- Holds a slip ring and an encoder sensor on the pan axis of a camera gimbal. Datum: underside of an aluminium arm, up positive.
- The arm is 8 mm thick with a 20.1 mm hole on the axis, and M3 threads 15 mm either side of it.
- Four screw heads, 5.7 mm across, sit under the arm on a 30 mm circle, 45 degrees from those threads. They must keep bearing on the arm.
- Slip ring: case 12.5 x 13.5 mm, hanging below; its 4.45 mm spindle goes up the axis.
- Above: the turning shaft ends at +3.5 mm with a 13 mm magnet round it. A clip turns at +5.1 mm.
- Sensor: a ring 14.6 mm inside, 19.6 mm outside, 2 mm high, round the magnet; one 1.4 mm lead goes down.
- Load: only the leads' drag. 120 a year.

The load is trifling and the shape fussy, so at 120 a year it is printed in PA12 powder, without tooling.

Heights come first. A 19.6 mm spigot centres the part in the arm's hole and rises 2.7 mm. That leaves 0.8 mm under the shaft's end. The sensor lies on top and reaches 4.7 mm, 0.4 mm below the clip.

Below, a 16 mm boss, 8 mm deep, has a 12.8 mm bore in which the slip ring is bonded. The ring butts against the spigot's floor, and a 7 mm hole there lets the spindle through.

The flange is only 23 mm across. Its rim stays 0.65 mm inside the four screw heads, so no plastic gets clamped under them. Two 8 mm wide ears reach out between the heads to the holder's own screws. A 2.2 mm hole at the spigot's edge takes the sensor's lead down.

The part in FreeCAD (millimetres):

```python
"""Slip ring holder. Under the pan arm, in whose hole its spigot sits: the slip ring is bonded into it from below, and the pan encoder lies on it.
Its flange stays inside the heads of the pan motor's screws, which bear on the arm; two screws of its own hold its ears."""

import math
import FreeCAD as App
import Part
from FreeCAD import Vector

M3_CLEAR = 3.4
LEAD_IN = 0.5
SLIP_RING = (12.5, 13.5)
HOLDER = (23, 2, 16, 8)
HOLDER_SPIGOT = (19.6, 2.7)
ENCODER_LEAD_R = 9.2
HOLDER_PITCH, HOLDER_EAR = 30, 8


def turned(points):
    """A half section (radius, z), revolved."""
    section = [Vector(r, 0, z) for r, z in points]
    face = Part.Face(Part.makePolygon(section + section[:1]))
    return face.revolve(Vector(0, 0, 0), Vector(0, 0, 1), 360)


def holes(shape, d, depth, at):
    """Cuts a hole at each mouth."""
    for mouth in at:
        shape = shape.cut(Part.makeCylinder(d / 2, depth, Vector(*mouth), Vector(0, 0, -1)))
    return shape


flange, t, boss, deep = HOLDER[0] / 2, HOLDER[1], HOLDER[2] / 2, HOLDER[3]
bore, spigot, high = SLIP_RING[0] / 2 + 0.15, HOLDER_SPIGOT[0] / 2, HOLDER_SPIGOT[1]

body = turned([(bore, 0), (bore, LEAD_IN - deep), (bore + LEAD_IN, -deep), (boss, -deep), (boss, -t),
               (spigot, -t), (spigot, high - 0.3), (spigot - 0.3, high), (3.5, high), (3.5, 0)])

# The flange and its two ears, in one outline
ear, pitch = HOLDER_EAR / 2, HOLDER_PITCH / 2
root = math.sqrt(flange**2 - ear**2)
edges = [
    Part.LineSegment(Vector(ear, root, 0), Vector(ear, pitch, 0)),
    Part.Arc(Vector(ear, pitch, 0), Vector(0, pitch + ear, 0), Vector(-ear, pitch, 0)),
    Part.LineSegment(Vector(-ear, pitch, 0), Vector(-ear, root, 0)),
    Part.Arc(Vector(-ear, root, 0), Vector(-flange, 0, 0), Vector(-ear, -root, 0)),
    Part.LineSegment(Vector(-ear, -root, 0), Vector(-ear, -pitch, 0)),
    Part.Arc(Vector(-ear, -pitch, 0), Vector(0, -pitch - ear, 0), Vector(ear, -pitch, 0)),
    Part.LineSegment(Vector(ear, -pitch, 0), Vector(ear, -root, 0)),
    Part.Arc(Vector(ear, -root, 0), Vector(flange, 0, 0), Vector(ear, root, 0)),
]
plate = Part.Face(Part.Wire([edge.toShape() for edge in edges])).extrude(Vector(0, 0, -t))
plate = plate.cut(Part.makeCylinder(boss, t, Vector(0, 0, -t)))

holder = body.fuse(plate).removeSplitter()
holder = holes(holder, M3_CLEAR, t, [(0, side * HOLDER_PITCH / 2, 0) for side in (1, -1)])
holder = holes(holder, 2.2, t + high, [(ENCODER_LEAD_R, 0, high)])

result = holder.removeSplitter()
Part.show(result)
```
